An operator steers a cable-laying robot by video and must see each relay land behind its trailer. Your bracket hangs the rear camera there.

It mounts on the upright leg of an aluminium angle across the trailer's top rear edge. The leg is 20 mm high and 3 mm thick, with two 3.4 mm holes at half its height, 36 mm each side of the middle, for M3 screws and nuts.

The camera weighs 210 g and has a flat round back, 86 mm across. The back's centre belongs 26 mm behind the leg's outer face and 28 mm below those holes. The camera looks rearward, 42° below level. Its two M3 threads are 14 mm each side of the middle and 14 mm down the back from its centre. They are reached from behind.

Nothing may rise above the angle's top edge. The trailer shakes over thresholds. We need two a year.

The difficulty is the 42° face, held out in the air, with screws that come from behind it. Folded sheet would need several bends. For two pieces a year, printing in PA12 powder gives the shape in one piece, without a tool.

The upper half is a solid wedge, 60 mm wide, between the angle and the camera's back. Below the angle it thins to a 7 mm pad. Both camera screws pass through that pad, and a key reaches their heads from below the angle.

Two ears, 4 mm thick, widen the foot to 86 mm, so the M3 screws stand beside the wedge where a key gets at them. The foot is 18 mm high on the 20 mm leg and stays 1 mm below its top edge.

The camera's 2 N is a small load. The wedge's depth is there for stiffness, so that the picture stays steady.

The part in build123d (millimetres):

```python
"""Camera bracket. A wedge behind the angle, drawn where it sits on the trailer.

X points ahead from the outer face of the angle's leg, and Z up from the floor; the angle's top edge is at Z = 485."""

import math
from build123d import *

BOX_TOP = 485
BAR = 20
TOP_RAIL_Z = BOX_TOP - BAR / 2
FISHEYE_AT, FISHEYE_DROP, FISHEYE_SCREWS, BRACKET_W, BRACKET_PAD = (-26, 447), 42, (14, 14), 60, 7
BRACKET_SCREW_Y, BRACKET_EAR_T = 36, 4
CLEAR = {3: 3.4, 4: 4.5, 5: 5.5, 6: 6.6}
DOWN = (Align.CENTER, Align.CENTER, Align.MAX)
CUT = Mode.SUBTRACT


def polar(r, degrees):
    return r * math.cos(math.radians(degrees)), r * math.sin(math.radians(degrees))


def facing(at, out, along=None):
    """A place whose Z points out of a face."""
    return Location(Plane(at, x_dir=along, z_dir=out))


def outline(*corners):
    """A flat shape through corners (x, y) or (x, y, radius)."""
    area = sum(a[0] * b[1] - a[1] * b[0] for a, b in zip(corners, corners[1:] + corners[:1]))
    with BuildSketch() as sketch:
        Polygon(*[c[:2] for c in (corners if area > 0 else corners[::-1])], align=None)
        for x, y, radius in (c for c in corners if len(c) > 2):
            fillet(sketch.vertices().sort_by_distance((x, y))[0], radius)
    return sketch.sketch


def bored(d, depth):
    Cylinder(d / 2, depth, align=DOWN, mode=CUT)


FISHEYE = facing((FISHEYE_AT[0], 0, FISHEYE_AT[1]), (polar(-1, FISHEYE_DROP)[0], 0, polar(-1, FISHEYE_DROP)[1]), (0, 1, 0))
FISHEYE_HOLES = [(s * FISHEYE_SCREWS[1], FISHEYE_SCREWS[0]) for s in (-1, 1)]

def corner(down, back=0):
    place = (FISHEYE * Pos(0, down, -back)).position
    return place.X, place.Z

with BuildPart() as bracket:
    extrude(Plane.XZ * outline((0, BOX_TOP - 1), (-32, BOX_TOP - 1, 4), corner(-34), (*corner(34), 2), (*corner(34, BRACKET_PAD), 2), (*corner(0, BRACKET_PAD), 3), (0, BOX_TOP - BAR + 1)), BRACKET_W / 2, both=True)
    with Locations(*[FISHEYE * Pos(*p) for p in FISHEYE_HOLES]):
        bored(CLEAR[3], BRACKET_PAD)
    with BuildSketch(Plane.YZ):
        with Locations((0, TOP_RAIL_Z)):
            RectangleRounded(2 * BRACKET_SCREW_Y + 14, BAR - 2, 4)
            with GridLocations(2 * BRACKET_SCREW_Y, 0, 2, 1):
                Circle(CLEAR[3] / 2, mode=CUT)
    extrude(amount=-BRACKET_EAR_T)

result = bracket.part
```
